- Holds a quarter-turn ceramic valve in a mixer body.
- Datum: the body's front face.
- Body port: 21.5 mm mouth 3 mm deep, G1/2 thread to 15.5 mm, floor at 24 mm with an 11 mm inlet. Water leaves by a 22 mm chamber from 11 to 22.5 mm deep.
- Discs: 15 mm across, 2.5 mm fixed and 3 mm turning. The fixed one has ears 17.2 mm over and 2.8 mm wide.
- Foot seal: 15.6 x 12 x 3 mm, 2.4 mm when tight. It must press disc on disc.
- Spindle: 9.94 mm stem with O-rings; 14 mm head whose thrust washer bears 9.5 mm deep.
- Stop pin: 3 x 16 mm, centred 12.8 mm in front of the face. It turns 90°, from 45° on one side of the ears' line to 45° on the other, and brings 8 N·m.
- An M24 x 1 shroud, 20 mm inside, covers the front.
- 1,000 kPa, 75 °C; 4,000 a year.

One piece of CW617N bar, turned and then milled, keeps stem bore, disc bore and thread in line.

- **Inside:** a 10 mm bore for the stem and a 15.2 mm bore for the discs; the step between them takes the spindle's thrust. The foot seal grips this bore, so a loose valve keeps its discs.
- **Slots:** 3 mm wide for the ears, ending 0.6 mm beyond them. The ears float, and the seal's whole force goes from disc to disc.
- **Outlet:** two 7 mm windows, 11.3 to 18.3 mm deep, open into the body's chamber.
- **Seat:** the 24 mm collar stops on the body's face and carries the shroud's thread. The foot ends 0.5 mm short of the port's floor. An 18 x 2 O-ring sits in the relief under the collar.
- **Front:** a 17 mm hexagon for tightening, then two lugs that stop the pin at both its ends. Each end takes 8,000 / (2 × 6.5) = 615 N.

The model, in FreeCAD:

```python
"""Valve housing."""

import math

import FreeCAD as App
import Part
from FreeCAD import Vector

G12 = 20.955
G_RELIEF = 3
G12_RELIEF_D = 18.2
FINE_LEAD = 0.7
G_LEAD = 1.2
VALVE_DEPTH = 24
COLLAR_D, COLLAR_H, HEX_AF, HEX_D, HEX_TOP = 24, 5, 17, 19, 11
LUG_D = 16
LUG_H = 3.5
PIN_D = 3
HOUSING_D, HOUSING_FOOT, HOUSING_THREAD = 17.8, -23.5, -11
DISC_BORE = 15.2
FIXED_T = 2.5
EAR_W = 3
FOOT_SEAL_SET = 2.4
FIXED_Z = FOOT_SEAL_SET - VALVE_DEPTH
TURNING_Z = FIXED_Z + FIXED_T
EAR_TOP = TURNING_Z + 0.6  # the ears float in their slots, so the foot seal presses disc on disc
WINDOW_D, WINDOW_Z = 7, -14.8
STEM_BORE = 10
THRUST_Z = -10
THRUST_T = 0.5
TURN = 90  # from shut, with the lever upright, to open


def prism(points, z, height):
    """Extrudes a closed outline of (x, y) points upwards from a height."""
    outline = [Vector(x, y, z) for x, y in points]
    return Part.Face(Part.makePolygon(outline + outline[:1])).extrude(Vector(0, 0, height))


def turned(points):
    """Revolves a half section of (radius, height) points about the Z axis."""
    section = [Vector(r, 0, z) for r, z in points]
    face = Part.Face(Part.makePolygon(section + section[:1]))
    return face.revolve(Vector(0, 0, 0), Vector(0, 0, 1), 360)


def hexagon(across_flats, d, z0, z1):
    """A round step with six flats between two heights."""
    r = across_flats / math.cos(math.pi / 6) / 2
    corners = [(r * math.cos(i * math.pi / 3), r * math.sin(i * math.pi / 3)) for i in range(6)]
    flats = prism(corners, z0, z1 - z0)
    return flats.common(Part.makeCylinder(d / 2, z1 - z0, Vector(0, 0, z0)))


def stop_lugs(floor):
    """Two lugs, between which the stop pin sweeps through the turn on either side."""
    half = math.radians(TURN / 2)
    tip = PIN_D / 2 / math.cos(half)
    x, y = LUG_D * math.cos(half), tip + LUG_D * math.sin(half)
    wedge = prism([(0, tip), (x, y), (-x, y)], floor, LUG_H)
    lug = wedge.common(Part.makeCylinder(LUG_D / 2, LUG_H, Vector(0, 0, floor)))
    return lug.fuse(lug.mirror(Vector(0, 0, 0), Vector(0, 1, 0)))


body = turned([
    (0, HOUSING_FOOT),
    (HOUSING_D / 2, HOUSING_FOOT),
    (HOUSING_D / 2, HOUSING_THREAD),
    (G12 / 2 - G_LEAD, HOUSING_THREAD),
    (G12 / 2, HOUSING_THREAD + G_LEAD),
    (G12 / 2, -G_RELIEF),
    (G12_RELIEF_D / 2, -G_RELIEF),
    (G12_RELIEF_D / 2, 0),
    (COLLAR_D / 2, 0),  # M24 x 1 for the shroud
    (COLLAR_D / 2, COLLAR_H - FINE_LEAD),
    (COLLAR_D / 2 - FINE_LEAD, COLLAR_H),
    (0, COLLAR_H),
])

seat = THRUST_Z + THRUST_T
bore = turned([
    (0, HOUSING_FOOT),
    (DISC_BORE / 2, HOUSING_FOOT),
    (DISC_BORE / 2, seat),
    (STEM_BORE / 2 + 0.4, seat),
    (STEM_BORE / 2, seat + 0.4),
    (STEM_BORE / 2, HEX_TOP + LUG_H),
    (0, HEX_TOP + LUG_H),
])

ear_slots = Part.makeBox(
    COLLAR_D, EAR_W, EAR_TOP - HOUSING_FOOT, Vector(-COLLAR_D / 2, -EAR_W / 2, HOUSING_FOOT)
)
windows = Part.makeCylinder(
    WINDOW_D / 2, 2 * HOUSING_D, Vector(0, -HOUSING_D, WINDOW_Z), Vector(0, 1, 0)
)

housing = (
    body.fuse(hexagon(HEX_AF, HEX_D, COLLAR_H, HEX_TOP))
    .fuse(stop_lugs(HEX_TOP))
    .cut(bore)
    .cut(ear_slots)
    .cut(windows)
    .removeSplitter()
)

result = housing
Part.show(result)
```
